This is the rover's right front leg, from body pivot to wheel. One a year.

X runs from pivot to wheel axle, Y up, Z outboard from the side frame's middle plane. The leg swings on a 40 mm steel axle, where it may fill the space from 8 to 50 mm inboard. A 16 mm pin, 78 mm from the pivot and 43° above X, joins it to two links whose inner faces lie 23 mm outboard and 32 mm inboard.

The wheel drive sits at X = 690 on a face at Z = 27. It has a 125 mm neck, a pilot of 94 × 4 mm and eight M8 threads on a 107 mm circle. The leg also shelters the wheel's amplifier, 64 × 97 × 33 mm, with two M4 screws 117 mm apart. Its cables arrive from above at X = 215 through an M25 × 1.5 fitting.

The wheel pushes up with 1565 N, 188 mm outboard of the drive's face, and the drive adds 915 N m. Dust and rain.

The leg has to be a strong beam and a sealed box at once, so it is milled hollow from 7075 plate in three set-ups and anodised. A weldment would need its bores and seats machined afterwards anyway.

The pocket opens outboard, toward the drive. Its walls are 11 mm thick, enough for the M4 threads of a screwed cover, and its floor is 5 mm. The beam is 160 mm deep round the amplifier, which stands on a raised pad. A channel 23 mm wide leads its cables to the drive.

The narrow start of the pocket, at X = 135, is the section to watch. It sees 1565 × 0.555 + 915 = 1784 N m. At 57 mm thick and 60 mm deep that gives 68 MPa in bending. The wheel also twists the leg, with 1565 × 0.215 = 336 N m. The open side makes it soft against that, so its twist is to be tested.

At the pivot a knuckle steps inboard, from 10.1 to 47.9 mm, which leaves 2 mm at each end for the flanges of lined bushes. Its bore is 44 mm, and the link eye's 18, also for bushes. The drive's screws enter from the back, with sunk heads.

CAD program (build123d, mm):

```python
"""Right front arm."""

import functools
import math
from build123d import *

ARM = 690  # pivot to axle
PITCH = {3: 0.5, 4: 0.7, 5: 0.8, 6: 1, 8: 1.25, 10: 1.5, 12: 1.75, 16: 2, 25: 1.5, 38: 1.5, 40: 1.5}
CORE = {3: 2.5, 4: 3.3, 5: 4.2, 6: 5, 8: 6.8, 10: 8.5, 12: 10.2, 16: 14, 25: 23.5}
CLEAR = {3: 3.4, 4: 4.5, 5: 5.5, 6: 6.6, 8: 9, 10: 11, 12: 13}
GLAND_THREAD = 25
ARM_BACK = -30
ARM_FACE = 27
ARM_FLOOR = -25
ARM_ROOT, ARM_WAIST, ARM_BELLY, ARM_HOLLOW, ARM_SHANK = (50, 30), (215, 38), (385, 80), (430, 69), (500, 64)  # points of the edge
ARM_WALL, ARM_SINK = 11, (14, 9)
ARM_POCKET = (135, 612)
COVER_SCREWS = (150, 245, 315, 385, 460, 530, 600)
CUTTER_R, ROOT_R = 11, 1  # inside corners, and the two outside ones at the root
KNUCKLE_R, KNUCKLE, KNUCKLE_PAD = 38, (10.1, 47.9), 115
CRANK, CRANK_ANGLE, CRANK_R, CRANK_FACES = 78, 43, 18, (-21.8, 30.8)  # the lug that carries the links
HORN, HORN_R, HORN_T, HORN_HOLE = (592, 200), 20, 24, (612, 116, 36)  # the actuator's anchor on a rear arm
GLAND_PAD = (215, 46, 46)  # place, height, length
AMP_PAD = -16
CHANNEL = 23  # cable way to the drive
AXLE_D, PIN_D = 40, 16
NECK_PILOT = (94, 4)
NECK_BORE = 88
DRIVE_BOLTS = (107, 8)
EAR = 10
BAY = {"Battery": ((190, 110, 170), 6, [(-103, -635, 0), (103, -635, 0)]),
       "Battery diode": ((48, 40, 24), 4, [(-238, -615, 0), (238, -615, 0)]),
       "Contactor": ((56, 56, 60), 5, [(225, -500, 0), (300, -500, 0)]),
       "Safety relay": ((72, 90, 40), 4, [(-225, -500, 0)]),
       "Radio stop": ((56, 80, 40), 4, [(-303, -497, 0)]),
       "Computer": ((104, 130, 96), 4, [(-143, -347, 0)]),
       "Motion controller": ((110, 110, 44), 4, [(143, -347, 0)]),
       "Inertial unit": ((74, 60, 70), 4, [(0, -352, 0)]),
       "Boost converter": ((66, 170, 48), 4, [(0, -268, 90)]),
       "Amplifier": ((64, 97, 33), 4, [(-303, -330, 180), (303, -330, 180), (-233, -330, 180), (233, -330, 180)])}
TOP = (Align.CENTER, Align.CENTER, Align.MAX)
FLIP = Rot(180, 0, 0)
TO_Y = {1: Rot(-90, 0, 0), -1: Rot(90, 0, 0)}
CRANK_AT = (CRANK * math.cos(math.radians(CRANK_ANGLE)), CRANK * math.sin(math.radians(CRANK_ANGLE)))


def corners(points):
    """A closed line of (r, z) points; a third number chamfers that corner."""
    line = []
    for before, here, after in zip(points[-1:] + points[:-1], points, points[1:] + points[:1]):
        spot = Vector(here[:2])
        line += [spot + (Vector(other[:2]) - spot).normalized() * here[2] for other in (before, after)] if len(here) > 2 else [spot]
    return [(p.X, p.Y) for p in line]


def half_section(points):
    with BuildSketch(Plane.XZ) as sketch:
        with BuildLine():
            Polyline(corners(points), close=True)
        make_face()
    return sketch.sketch


def outline(points, radius=0):
    with BuildSketch() as sketch:
        with BuildLine():
            Polyline(points, close=True)
        make_face()
        if radius:
            fillet(sketch.vertices(), radius)
    face = sketch.face()
    return face if face.normal_at().Z > 0 else -face


def band(*circles):
    """A taut band round circles (x, y, radius), given counter-clockwise."""
    with BuildSketch() as sketch:
        touch = []
        for (x0, y0, r0), (x1, y1, r1) in zip(circles, circles[1:] + circles[:1]):
            turn = math.atan2(y1 - y0, x1 - x0) - math.acos((r0 - r1) / math.hypot(x1 - x0, y1 - y0))
            touch += [(x + r * math.cos(turn), y + r * math.sin(turn)) for x, y, r in ((x0, y0, r0), (x1, y1, r1))]
            with Locations((x0, y0)):
                Circle(r0)
        add(outline(touch))
    return sketch.sketch


def blended(*shapes, radius=CUTTER_R):
    """The shapes as one outline, with the inside corners that a cutter of that radius leaves."""
    with BuildSketch() as sketch:
        for shape in shapes:
            add(shape)
    return Face(sketch.face().outer_wire().offset_2d(radius).offset_2d(-radius))


@functools.cache
def tapped(d, depth):
    """A blind tapped hole, from the origin down: thread, run-out and drill point."""
    floor = depth + 3 * PITCH[d]
    with BuildPart() as hole:
        revolve(half_section([(0, 0), (d / 2, 0), (d / 2, -depth), (CORE[d] / 2, -depth), (CORE[d] / 2, -floor), (0, -floor - 0.3 * CORE[d])]), Axis.Z)
    return hole.part


def circle_of(bolts, z, start=0, turned=Location()):
    """Places on a bolt circle (diameter, count)."""
    return [Rot(0, 0, start + 360 * k / bolts[1]) * Pos(bolts[0] / 2, 0, z) * turned for k in range(bolts[1])]


@functools.cache
def arm_outline():
    with BuildSketch() as sketch:
        with BuildLine():
            ThreePointArc(ARM_ROOT, ARM_WAIST, ARM_BELLY)
            ThreePointArc(ARM_BELLY, ARM_HOLLOW, ARM_SHANK)
            Line(ARM_SHANK, (ARM, ARM_SHANK[1]))
            mirror(about=Plane.XZ)
            ThreePointArc((ARM, ARM_SHANK[1]), (ARM + ARM_SHANK[1], 0), (ARM, -ARM_SHANK[1]))
            Line(ARM_ROOT, (ARM_ROOT[0], -ARM_ROOT[1]))
        make_face()
        fillet(sketch.vertices().group_by(Axis.X)[0], ROOT_R)
    return sketch.face() if sketch.face().normal_at().Z > 0 else -sketch.face()


def arm_half_depth(x):
    return (arm_outline() & Edge.make_line((x, 0), (x, 200))).bounding_box().max.Y


@functools.cache
def cover_holes():
    return [(x, way * (round(arm_half_depth(x)) - (7 if x == ARM_BELLY[0] else 6))) for x in COVER_SCREWS for way in (-1, 1)]


def arm_pocket():
    with BuildSketch() as pocket:
        add(offset(arm_outline(), -ARM_WALL, kind=Kind.INTERSECTION, mode=Mode.PRIVATE))
        with Locations((sum(ARM_POCKET) / 2, 0)):
            Rectangle(ARM_POCKET[1] - ARM_POCKET[0], 200, mode=Mode.INTERSECT)
        fillet([v for v in pocket.vertices() if abs(v.X - ARM_SHANK[0]) > 20], CUTTER_R)
    return pocket.sketch


AMP_BOLTS = [(ARM_BELLY[0] + end * (BAY["Amplifier"][0][1] / 2 + EAR), 0) for end in (-1, 1)]


@functools.cache
def arm(end):
    """A front (-1) or rear (1) arm. The front knuckle lies inboard of the side frame's middle plane and the rear one outboard."""
    body = arm_outline()
    crank = band((*CRANK_AT, CRANK_R), (ARM_ROOT[0] + 6, -6, 12), (KNUCKLE_PAD - 20, 12, 12))
    knuckle = band((0, 0, KNUCKLE_R), (KNUCKLE_PAD - 24, 0, 24))
    web = band((0, 0, KNUCKLE_R), (KNUCKLE_PAD - 24, 0, 24), (*CRANK_AT, CRANK_R))
    pad = Pos(GLAND_PAD[0], GLAND_PAD[1] / 2) * outline([(-GLAND_PAD[2], 0), (GLAND_PAD[2], 0), (GLAND_PAD[2] / 2, GLAND_PAD[1] / 2), (-GLAND_PAD[2] / 2, GLAND_PAD[1] / 2)])
    layers = [((body, pad), ARM_BACK, ARM_FACE), ((crank,), *sorted(end * z for z in CRANK_FACES)), ((knuckle,), *sorted(end * z for z in KNUCKLE)),
              ((web,), *sorted((end * KNUCKLE[0], end * CRANK_FACES[1])))]
    if end > 0:
        layers.append(((band((*HORN, HORN_R), (HORN[0] - 6, 30, 20), (ARM - 4, 30, 20)),), -HORN_T / 2, HORN_T / 2))
    levels = sorted({z for _, *span in layers for z in span})
    with BuildPart() as link:
        for low, high in zip(levels, levels[1:]):
            extrude(Pos(0, 0, low) * blended(*(shape for shapes, a, b in layers if a <= low < b for shape in shapes)), high - low, dir=(0, 0, 1))
        with BuildSketch(Plane.XY.offset(ARM_FLOOR)):  # holds the wheel's amplifier
            add(arm_pocket())
            with Locations((ARM, 0)):
                Circle(NECK_BORE / 2)
                Rectangle(ARM - ARM_POCKET[1] + 5, CHANNEL, align=(Align.MAX, Align.CENTER))
        extrude(amount=ARM_FACE - ARM_FLOOR, mode=Mode.SUBTRACT)
        with BuildSketch(Plane.XY.offset(ARM_FLOOR)):
            with Locations((ARM_BELLY[0], 0)):
                RectangleRounded(136, 40, 10)
        extrude(amount=AMP_PAD - ARM_FLOOR)
        with Locations(*[(x, y, AMP_PAD) for x, y in AMP_BOLTS], *[(x, y, ARM_FACE) for x, y in cover_holes()]):
            add(tapped(4, 9), mode=Mode.SUBTRACT)
        with Locations((ARM, 0, ARM_FACE)):
            Cylinder(NECK_PILOT[0] / 2, NECK_PILOT[1] + 0.5, align=TOP, mode=Mode.SUBTRACT)
        with Locations(*[Pos(ARM, 0) * bolt for bolt in circle_of(DRIVE_BOLTS, ARM_BACK, 22.5, FLIP)]):
            CounterBoreHole(CLEAR[8] / 2, ARM_SINK[0] / 2, ARM_SINK[1])
        Hole(AXLE_D / 2 + 2)
        with Locations(CRANK_AT, *[HORN] * (end > 0)):
            Hole(PIN_D / 2 + 1)
        if end > 0:
            with Locations(HORN_HOLE[:2]):
                Hole(HORN_HOLE[2] / 2)
        with Locations(Pos(*GLAND_PAD[:2]) * TO_Y[1]):
            Hole(GLAND_THREAD / 2, GLAND_PAD[1] - 10)
    return link.part


result = arm(-1)
```
